- Fixes the left end of a tubular tail spar to the top of a drone's boom.
- Datum: the point where the tube's axis meets the boom's top, on the boom's centre line.
- The tube is 30 mm outside. From the datum it rises 20° inboard and 38.6° aft of upright. It ends 19 mm up its axis and must be held without play.
- The boom is a box 100 mm wide and 120 mm high with 1.5 mm walls. Its top is flat for 30 mm to each side of the centre line. Fixings can come up through it from below, in sleeves that keep the box from being crushed.
- A fin's skin encloses the part and leaves about 80 mm of width, leaning with the tube.
- Load: 325 N up or down, 600 mm behind the part.
- Outdoors, with vibration. 40 a year.

The tube leaves the boom at a compound angle, which is hard to bend or weld truly. A solid block turns that into one drilled hole: its base sits flat on the boom, and a jig sets the drill's angle.

The block is 6061 bar, 50 × 130 mm and 50 mm high, with a 30.15 mm socket. The tube sits about 47 mm deep along its axis, with a thin glue line round it. The block lies 11 mm inboard of the boom's centre to follow the leaning tube, so its inboard edge overhangs the boom's flat top by 6 mm. Even so, the wall at the top inboard edge is only about 1.8 mm, and this is its weak spot.

Two M8 threads, 22 mm deep, enter from below on the boom's centre line. They are 94 mm apart, so 325 N × 600 mm pulls on one of them with about 2.1 kN.

CAD program (CadQuery, mm):

```python
"""Left hoop foot. The origin is the middle of the block's base, 11 mm inboard and 15 mm aft of the datum; X runs outboard, Y aft, Z up."""

import math
import cadquery as cq

Z = cq.Vector(0, 0, 1)
BOND = 0.1
FIN_CANT, TAIL_HEIGHT = 20, 763
HOOP_D = 30
HOOP_FOOT_Y = 2665
HOOP_TOP_Y = 3275
HOOP_START = 18
HOOP_FOOT = (50, 130, 50)
HOOP_FOOT_AT = (-11, 15)
HOOP_FOOT_BOLTS = (-32, 62)
PITCH = {8: 1.25}

HOOP_BASE = cq.Vector(-HOOP_FOOT_AT[0], -HOOP_FOOT_AT[1], 0)
HOOP_LEG = cq.Vector(
    -TAIL_HEIGHT * math.tan(math.radians(FIN_CANT)), HOOP_TOP_Y - HOOP_FOOT_Y, TAIL_HEIGHT
).normalized()


def hoop_socket(d, depth):
    """The hoop's reamed socket, ending in the drill's point."""
    mouth = HOOP_BASE + HOOP_LEG * (HOOP_START + depth)
    end = depth + 0.3 * d
    return (
        cq.Workplane(cq.Plane(origin=mouth, xDir=HOOP_LEG * -1, normal=HOOP_LEG.cross(Z)))
        .polyline([(0, 0), (0, d / 2), (depth, d / 2), (end, 0.05), (end, 0)])
        .close()
        .revolve(360, (0, 0), (1, 0))
    )


def bolt_holes(d, depth):
    """Blind holes up from the base, one for each of the foot's bolts."""
    seats = [(HOOP_BASE.x, HOOP_BASE.y + y) for y in HOOP_FOOT_BOLTS]
    return cq.Workplane("XY").pushPoints(seats).circle(d / 2).extrude(depth)


result = (
    cq.Workplane("XY")
    .box(*HOOP_FOOT, centered=(True, True, False))
    .cut(hoop_socket(HOOP_D + 1.5 * BOND, 65))
    .cut(bolt_holes(8, 22))
    .cut(bolt_holes(round(8 - PITCH[8] + 0.01, 1), 22 + 3 * PITCH[8]))
)
```
